- Job: turns a robot thumb's swing bracket through 90°, driven by a servo pinion.
- Datum: the swing axis is z, with z = 0 at the bracket's mid-height.
- Bracket: 5 mm bore from z = -5.5 to 5.5, with a cross pin at z = 0, ground to 2.02 mm and pressed into 2 mm holes in bracket and shaft.
- Two bronze bushes, 5 mm bore, at z = -8.1 to -5.6 and 5.9 to 8.4. The post round the upper one ends at z = 8.5.
- Pinion: 12 teeth, module 0.5, 20°, profile shift +0.3, at 12 mm centre distance, from z = 8.8 to 11.3.
- Free room above the post: up to z = 12.5.
- Torque: 1.5 N m peak, either way. Dry indoor air.
- 400 a year.

A 12 mm centre distance with a 12-tooth pinion of module 0.5 gives 36 teeth and a 3:1 ratio. The pinion is shifted out by 0.3, so this gear is shifted in by as much, which makes it 18.7 mm across.

I make gear and shaft in one piece, so the only joint that carries the torque is the cross pin. The pin sees 1,500 / 5 = 300 N at each shear plane.

The tooth load is 1,500 / 9 = 167 N. On a 2.5 mm face with a form factor of about 0.35 that is 167 / (2.5 × 0.5 × 0.35) = 380 MPa, which calls for hardened steel. 16MnCr5 is turned, hobbed and case-hardened, with the shaft masked against carbon from z = -5 to 5: hard teeth and journals, with tough steel round the pin hole. That hole is drilled and reamed to 2 mm after hardening, with carbide tools. Made before, its wall would take up carbon too, and the pressed pin could crack it. The shaft is then ground to 4.97 mm to run in the bushes.

A 0.3 mm high collar holds the toothed face clear of the post.

CAD program (CadQuery, mm):

```python
"""Swing gear."""

import math
import cadquery as cq

PRESS = 2
PLAY = 0.1
SHAFT_BUSH = (5, 8, 2.5)
BRACKET_HALF = 5.5
MODULE = 0.5
SWING_TEETH = 36
GEAR_WIDTH = 2.5
BACKLASH = 0.04
SHIFT = 0.3
SERVO = (8, 23.5, 17)
GEAR_GAP = 0.3

SWING_GEAR_Z = SERVO[2] / 2 + GEAR_GAP


def gear_outline(workplane, teeth, shift):
    """Involute teeth of 20 degrees, the first one on +x."""
    angle = math.radians(20)
    pitch = MODULE * teeth / 2
    base = pitch * math.cos(angle)
    top = MODULE * (teeth / 2 + 1 + shift)
    root = top - 2.25 * MODULE

    def involute(r):
        return math.tan(math.acos(base / r)) - math.acos(base / r)

    def half(r):
        thickness = MODULE * (math.pi / 2 + 2 * shift * math.tan(angle)) - BACKLASH
        return thickness / (2 * pitch) + involute(pitch) - involute(max(r, base))

    def at(r, side, k):
        a = k * math.tau / teeth + side * half(r)
        return r * math.cos(a), r * math.sin(a)

    radii = [base + (top - base) * i / 3 for i in range(4)]
    wire = workplane.moveTo(*at(root, -1, 0))
    for k in range(teeth):
        gap = (k + 0.5) * math.tau / teeth
        wire = (
            wire.lineTo(*at(base, -1, k))
            .spline([at(r, -1, k) for r in radii[1:]], includeCurrent=True)
            .threePointArc(at(top, 0, k), at(top, 1, k))
            .spline([at(r, 1, k) for r in radii[-2::-1]], includeCurrent=True)
            .lineTo(*at(root, 1, k))
            .threePointArc((root * math.cos(gap), root * math.sin(gap)), at(root, -1, k + 1))
        )
    return wire.close()


def swing_shaft_profile():
    r, end = SHAFT_BUSH[0] / 2 - 0.015, -BRACKET_HALF - PLAY - SHAFT_BUSH[2]
    return [(0, end), (r - 0.3, end), (r, end + 0.3), (r, SERVO[2] / 2), (r + 0.4, SERVO[2] / 2),
            (r + 0.4, SWING_GEAR_Z), (0, SWING_GEAR_Z)]


shaft = cq.Workplane("XZ").polyline(swing_shaft_profile()).close().revolve(360, (0, 0), (0, 1))

# the wheel's profile is shifted in
wheel = gear_outline(cq.Workplane("XY", origin=(0, 0, SWING_GEAR_Z)), SWING_TEETH, -SHIFT).extrude(GEAR_WIDTH)

pin_hole = cq.Workplane("XZ").circle(PRESS / 2).extrude(SHAFT_BUSH[0] / 2, both=True)

result = shaft.union(wheel).cut(pin_hole)
```
